Please draw the finger grip for a slide switch on a children's model.

It goes onto a flat acetal tongue that sticks straight out of the case. From the tongue's shoulder, which is the datum, the tongue is 9.4 mm long. It measures 8.0 x 2.2 mm at the root and narrows 0.6 degrees a side. The shoulder is 12 mm wide and stands 0.6 mm proud of the case's outline, and the grip travels 7 mm to each side along that face without rubbing.

A push of about 3.5 N moves the switch from one click to the next. The grip should be easy to find and hold for an eight-year-old, and must stay on when pulled. It is fitted last, from outside. We need 20,000 a year.

The grip has to hold by its fit alone, since it goes on last and from outside. I make it of ABS, injection moulded, with a slot of 7.92 x 2.12 mm. That is 0.08 tight on the tongue both ways and follows its taper, so it tightens as it goes home.

The slot is 9.6 deep for a 9.4 tongue. The knob therefore seats on the shoulder, which keeps it off the case.

Outside it is a round grip, 13.5 mm across and 11.5 long, with 18 flutes for the finger and a rounded end.

A solid knob would sink as it cools. I hollow it to 10.3 mm and leave one web across, 4.6 mm thick, that holds the slot with about 1.2 mm on each side. All hollows open toward the case, so the mould needs no slide.

The part in CadQuery (millimetres):

```python
"""Knob."""

from math import radians, tan
import cadquery as cq

GRIP = 0.04  # interference on each side of the slot
WALL = 1.5
DRAFT = 1
RIB_DRAFT = 0.6
PLAY = 0.2  # running clearance and end play
NUT_D = 13.5
FLUTES = 18
FLUTE_R = 0.55
BOX_W = 46
RIB_T = 1.2
TONGUE_W = 8
TONGUE_T = 2.2
TONGUE_END = 33
KNOB_L, KNOB_AT = 11.5, BOX_W / 2 + 0.6
LEAN = tan(radians(DRAFT))


def tapered(d, z0, z1, draft=RIB_DRAFT):
    """A round boss or core along z, d across at z0 and narrower toward z1."""
    return cq.Workplane("XY", origin=(0, 0, z0)).circle(d / 2).extrude(z1 - z0, taper=draft)


def slab(length, width, z0, z1, draft=DRAFT):
    """A rib, pad or pocket along z, full size at z0 and smaller toward z1."""
    return cq.Workplane("XY", origin=(0, 0, z0)).rect(length, width).extrude(z1 - z0, taper=draft)


def fluted(z0, z1):
    """The knob's fluted outside, still solid."""
    flute = cq.Solid.makeCone(FLUTE_R, FLUTE_R + (z1 - z0) * LEAN, z1 - z0)
    return (
        tapered(NUT_D, z0, z1, DRAFT)
        .faces(">Z")
        .edges()
        .fillet(1)
        .polarArray(NUT_D / 2, 0, 360, FLUTES)
        .eachpoint(lambda loc: flute.moved(loc), combine="cut")
    )


depth = TONGUE_END + PLAY - KNOB_AT
web = slab(NUT_D, TONGUE_T + 2 * RIB_T, depth, 0, draft=RIB_DRAFT).intersect(
    tapered(NUT_D - WALL - PLAY, 0, depth)
)
knob = (
    fluted(0, KNOB_L)
    .cut(tapered(NUT_D - 2 * WALL - PLAY, 0, depth))
    .union(web)
    .cut(slab(TONGUE_W - 2 * GRIP, TONGUE_T - 2 * GRIP, 0, depth, draft=RIB_DRAFT))
)

result = knob
```
